Under the deck of a flooded pool robot, a small circuit board shows eight indicator lights and senses magnets in two knobs above. Design the housing that holds this board, 104 × 18 × 1.6 mm, keeps water at 0.34 bar off it and brings the light up. The deck is 2.5 mm thick, with eight 3.2 mm holes in a row at 6 mm pitch, centred over the board. Two screw bosses for 2.9 mm screws end 9.5 mm below the deck's underside, 60 mm either side of the row's centre and 5 mm ahead of it. The parts on the board's upper face need 2.5 mm of height, and its lower side is to be sealed with cast resin. A foam block lies 15.5 mm below the deck's underside. 10,000 are needed yearly.

Clear polycarbonate lets one moulding be both housing and light guide. The box is open downward, so that the board goes in from below and the resin is poured over its back with the box upside down. The board goes in with a gap of nearly 0.4 mm all round, or twice that on one side if it lies against the other, and thin resin would run through it onto the lamps. So a bead of non-sagging resin is first laid along the board's edge, where it bridges the gap and sets. Only then is the rest poured.

Eight pegs of 3 mm stand 2.5 mm above the roof. They fill the deck's holes and end flush with its surface. Four small pads under the roof hold the board 2.5 mm down, clear of its components.

The box is 12 mm deep. Less 1.5 mm of roof, 2.5 mm of space and the 1.6 mm board, that leaves 6.4 mm for resin, and 3.5 mm to the foam below. The roof spans only 19 mm, so 0.34 bar bends it at about 3 MPa. Being thin and not magnetic, it lets the knobs' magnets act through it.

Two ears at the rim, 2.5 mm thick, meet the screw bosses just as the roof touches the deck.

CAD program (build123d, mm):

```python
"""Panel box."""

import math
from functools import cache
from build123d import *

WALL = 2.5
DRAFT = 1.0
CUT = Mode.SUBTRACT
SIDES = (-1, 1)  # right, left
SMALL = dict(d=2.9, length=9.5, pilot=2.3, clear=3.3, boss=5.8)  # ISO 7049 tapping screws
BOARD_T = 1.6
DECK_Z = 169
KNOB = (42, 203)
PANEL_L, PANEL_W, PANEL_H, PANEL_T, PANEL_SCREW, LAMPS, LAMP_PITCH = 108, 22, 12, 1.5, (60, 198), 8, 6


def tan(degrees):
    return math.tan(math.radians(degrees))


def both(*places):
    """Each place and its mirror image across the middle plane."""
    return [(s * p[0], *p[1:]) for p in places for s in SIDES]


def rect(x0, x1, y0, y1, r=0):
    return [(x0, y0, r), (x1, y0, r), (x1, y1, r), (x0, y1, r)]


def outline(corners, grow=0.0):
    """A closed wire through corners (x, y) or (x, y, radius), moved outward by grow."""
    points = [Vector(c[0], c[1]) for c in corners]
    way = math.copysign(1, sum(a.cross(b).Z for a, b in zip(points, points[1:] + points[:1])))
    spans = []
    for k, p in enumerate(points):
        a, b = (p - points[k - 1]).normalized(), (points[(k + 1) % len(points)] - p).normalized()
        p = p + Vector(a.Y + b.Y, -a.X - b.X) * (way * grow / (1 + a.dot(b)))
        r = corners[k][2] if len(corners[k]) > 2 else 0
        r = r and max(r + grow * way * math.copysign(1, a.cross(b).Z), 0.2)
        half = math.acos(max(-1, min(1, a.dot(b)))) / 2
        spans.append((p - a * r * math.tan(half), r and p + (b - a).normalized() * r * (1 / math.cos(half) - 1), p + b * r * math.tan(half)))
    edges = []
    for k, (start, middle, end) in enumerate(spans):
        if isinstance(middle, Vector):
            edges.append(Edge.make_three_point_arc(start, middle, end))
        edges.append(Edge.make_line(end, spans[(k + 1) % len(spans)][0]))
    return Wire(edges)


def prism(corners, z0, z1, draft=0.0, grow=0.0, on=Plane.XY):
    """The outline at z0, drawn to z1 and narrowing by draft on the way."""
    if not draft:
        return on * Solid.extrude(Pos(0, 0, z0) * Face(outline(corners, grow)), (0, 0, z1 - z0))
    return on * Solid.make_loft([Pos(0, 0, z0) * outline(corners, grow), Pos(0, 0, z1) * outline(corners, grow - abs(z1 - z0) * tan(draft))], ruled=True)


def turned(profile, at=(0, 0), on=Plane.XY):
    """A profile of (radius, z) or (radius, z, corner radius), revolved about the z axis through at."""
    return on * (Pos(*at) * Solid.revolve(Plane.XZ * Face(outline(profile)), 360, Axis.Z))


def peg(d, z0, z1, draft=0.0, at=(0, 0), on=Plane.XY):
    """A round of diameter d at z0 that narrows by draft toward z1."""
    return turned([(0, z0), (d / 2, z0), (d / 2 - abs(z1 - z0) * tan(draft), z1), (0, z1)], at, on)


DECK_UNDER = DECK_Z - WALL
PANEL_Z = DECK_UNDER - PANEL_H
PANEL_BOARD_Z = DECK_UNDER - PANEL_T - 2.5 - BOARD_T
LAMP_X = [(k - (LAMPS - 1) / 2) * LAMP_PITCH for k in range(LAMPS)]
PANEL_PLAN = rect(-PANEL_L / 2, PANEL_L / 2, -PANEL_W / 2, PANEL_W / 2, 5)


@cache
def make_panel_box():
    """z = 0 is its open rim."""
    plan = PANEL_PLAN
    ears = both((PANEL_SCREW[0], PANEL_SCREW[1] - KNOB[1]))
    with BuildPart() as part:
        add(prism(plan, 0, PANEL_H, DRAFT))
        add([prism(rect(x - 8 * (x > 0) - 4 * (x < 0), x + 8 * (x < 0) + 4 * (x > 0), y - 4, y + 4, 2), 0, 2.5) for x, y in ears])
        # room for the board with a gap round it, which a bead of non-sagging resin closes before the rest is poured
        add(prism(plan, 0, PANEL_H - PANEL_T, DRAFT, -PANEL_T), mode=CUT)
        # light pipes, and pads for the board
        add([peg(3, PANEL_H, PANEL_H + WALL, at=(x, 0)) for x in LAMP_X] + [peg(2, PANEL_H - PANEL_T, PANEL_BOARD_Z + BOARD_T - PANEL_Z, at=at) for at in both((25, 6.5), (25, -6.5))])
        add([peg(SMALL["clear"], 0, 2.5, at=at) for at in ears], mode=CUT)
    return part.part


result = make_panel_box()
```
